- Holds a plastic track sprocket on its steel hub.
- Datum: the drive shaft's axis. Three M4 cap screws on a 35 mm circle, heads 7 mm across, about 2.5 kN each.
- Each screw passes through a steel sleeve, 6.95 mm outside, in a 7 mm hole of the plastic web. Sleeve ends and web face are level, and the disc lies on both.
- It sits in a round recess, 49 mm across and 14 mm deep, open to the outside.
- Behind it, on the axis, is the shaft's M5 end screw. Its head ends 0.8 mm below the disc, and a 4 mm hex key must reach it with the disc in place.
- Exposed to mud and stones.
- Quantity: 300 a year.

The screw heads are 7 mm and so are the holes in the web. Without a disc the heads would hold only the sleeves, and the plastic could slide off over them. The disc covers the web and stops that.

It is laser-cut from 3 mm 6061-T6 and tumbled. It needs no bending and doesn't rust. At 48.5 mm across it drops into the recess with 0.25 mm all round.

The middle hole is 5.5 mm. A 4 mm hex key measures 4.62 mm over its corners, and the disc can sit 0.25 mm off centre on its screws. A 4.8 mm hole would leave the key only 0.09 mm all round, and the key could miss the socket by up to 0.16 mm. At 5.5 mm it has 0.44 mm all round, and the end screw's 8.5 mm head still can't pass. If that screw works loose, the disc catches it after 0.8 mm.

There are six 4.5 mm holes on the 35 mm circle. Three take the screws and the other three stay empty.

The model, in OpenSCAD:

```openscad
// Sprocket disc.

$fn = 96;

CLEAR_M4 = 4.5;  // clearance hole, ISO 273
CLAMP_DISC_D = 48.5;
CLAMP_DISC_T = 3;
KEY_HOLE_D = 5.5;
HUB_PCD = 35;

module disc() {
    linear_extrude(CLAMP_DISC_T)
        difference() {
            circle(d = CLAMP_DISC_D);
            circle(d = KEY_HOLE_D);  // for the key of the shaft's end screw
            for (a = [0 : 60 : 300])
                rotate(a)
                    translate([HUB_PCD / 2, 0])
                        circle(d = CLEAR_M4);
        }
}

disc();
```
